We need the winch that turns a small robot's base. Measure from the gearhead's face, along its shaft.

The shaft is 6 mm thick and 17 mm long, with a 2.5 mm cross hole at 12 mm. A floor plate fills the first 8 mm, except for a 16 mm hole round the shaft. The gearhead's centring boss fills the first 1.5 mm of that hole. At the far end a flanged bearing, 5 mm bore, 4 mm wide, inner ring 7.6 mm, begins at 27 mm. A bracket's leg stands 15 mm from the axis.

Two 1.5 mm cords leave at 14.8 and 20.9 mm and run to drums of 40 mm cord radius. One winds on while the other winds off. The winch must turn 3.2 times for each turn of the base, which covers 340°.

Peak torque at the base is 12 Nm. Cords must be renewable with the winch in place, though its end faces are then covered. Fifty a year.

A ratio of 3.2 to a 40 mm drum sets the cord radius at 12.5 mm. The base's 340° then needs three turns of the winch. The barrel is 14.5 mm long, room for nine turns of cord, so both keep turns in reserve. Flanges of 14.5 mm radius stand 2 mm above the cord's centre and clear the bracket's leg by 0.5 mm.

It is turned from 6061-T6. A 14 mm hub passes the floor's hole, and the first flange begins 1.5 mm below the floor. The 6 mm bore is reamed. A cross hole at 12 mm takes a spring pin, which carries 12/3.2 = 3.75 Nm, or 625 N at each side of the shaft. The far end is a 5 mm journal, so that the 300 N cord pull isn't left to the gearhead alone.

Each cord has a 2 mm anchor hole beside its flange and a 4.5 mm knot pocket behind it. A 4.6 mm way through the barrel opens the same pocket from the side, for tying a new knot in place.

The part in FreeCAD (millimetres):

```python
"""Base winch."""

import FreeCAD as App
import Part
from FreeCAD import Vector

X, Y, Z = Vector(1, 0, 0), Vector(0, 1, 0), Vector(0, 0, 1)
SIDES = (1, -1)
BEARING_BORE, BEARING_WIDTH, BEARING_RING = 5, 4, 7.6  # BF695
CROSS_PIN_D = 2.5
SHAFT_D, SHAFT_L, SHAFT_PIN = 6, 17, 12  # turret motor; pin: from the face to the shaft's cross hole
BREAK, LEAD_IN = 0.4, 0.3  # lead-in chamfers of turned edges and of reamed holes
CORD_D = 1.5
RIM = 2
BASE_WINCH_R = 12.5
DRUM_FLANGE = 1
ANCHOR_D, KNOT_D = 2, 4.5  # each cord's end has a hole of its own, and its knot a pocket behind that
KNOT_WAY_D = 4.6
KNOT_WAY_INSET = 5.5
START, HUB_R, BARREL, SHOULDER = 2.5, 7, (10.5, 25), 27
WINCH_POCKET_R = 7.4  # pockets of the base winch


def half_section(*corners):
    """The section of a turned piece, from corners (r, z) or (r, z, chamfer)."""
    points = []
    for before, (r, z, *cut), after in zip(corners[-1:] + corners[:-1], corners, corners[1:] + corners[:1]):
        here = Vector(r, 0, z)
        if cut:
            for c in (before, after):
                points.append(here + (Vector(c[0], 0, c[1]) - here).normalize() * cut[0])
        else:
            points.append(here)
    return Part.Face(Part.makePolygon(points + points[:1]))


first, last = BARREL
floor = BASE_WINCH_R - CORD_D / 2
rim = BASE_WINCH_R + RIM
top = last + DRUM_FLANGE
end, ring, journal = SHOULDER + BEARING_WIDTH, BEARING_RING / 2, BEARING_BORE / 2

section = half_section(
    (0, START), (HUB_R, START, BREAK), (HUB_R, first - DRUM_FLANGE),
    (rim, first - DRUM_FLANGE, 0.2), (rim, first), (floor, first),
    (floor, last), (rim, last), (rim, top, 0.2),
    (ring, top), (ring, SHOULDER),
    (journal, SHOULDER), (journal, end, BREAK), (0, end))
winch = section.revolve(Vector(0, 0, 0), Z, 360)

# shaft bore, drilled deeper for its reamer
bore_depth = SHAFT_L + 0.3 - START
holes = [
    Part.makeCylinder(SHAFT_D / 2, bore_depth, Vector(0, 0, START), Z),
    Part.makeCylinder((SHAFT_D - 0.2) / 2, bore_depth + 0.6, Vector(0, 0, START), Z),
    Part.makeCone(SHAFT_D / 2 + LEAD_IN, SHAFT_D / 2, LEAD_IN, Vector(0, 0, START), Z),
]

# cross pin, along x through the barrel
holes.append(Part.makeCylinder(CROSS_PIN_D / 2, 2 * BASE_WINCH_R, Vector(-BASE_WINCH_R, 0, SHAFT_PIN), X))

# knot pockets, with the drill's point
pocket_z = first + 0.6 * ANCHOR_D
point = 0.3 * KNOT_D
for side in SIDES:
    y = side * WINCH_POCKET_R
    holes.append(Part.makeCylinder(KNOT_D / 2, top - pocket_z, Vector(0, y, pocket_z), Z))
    holes.append(Part.makeCone(0, KNOT_D / 2, point, Vector(0, y, pocket_z - point), Z))

# One anchor beside each flange, so that one cord winds on where the other winds off. Next to each, a way leads through the barrel into the same pocket:
# the cord's end goes in at the anchor, comes out there to be knotted, and is drawn back, with the drum in its place.
for d, inset in ((ANCHOR_D, 0.6 * ANCHOR_D), (KNOT_WAY_D, KNOT_WAY_INSET)):
    for side, z in zip(SIDES, BARREL):
        holes.append(Part.makeCylinder(d / 2, BASE_WINCH_R - WINCH_POCKET_R,
                                       Vector(0, side * WINCH_POCKET_R, z + side * inset), Y * side))

for hole in holes:
    winch = winch.cut(hole)

result = winch.removeSplitter()
Part.show(result)
```
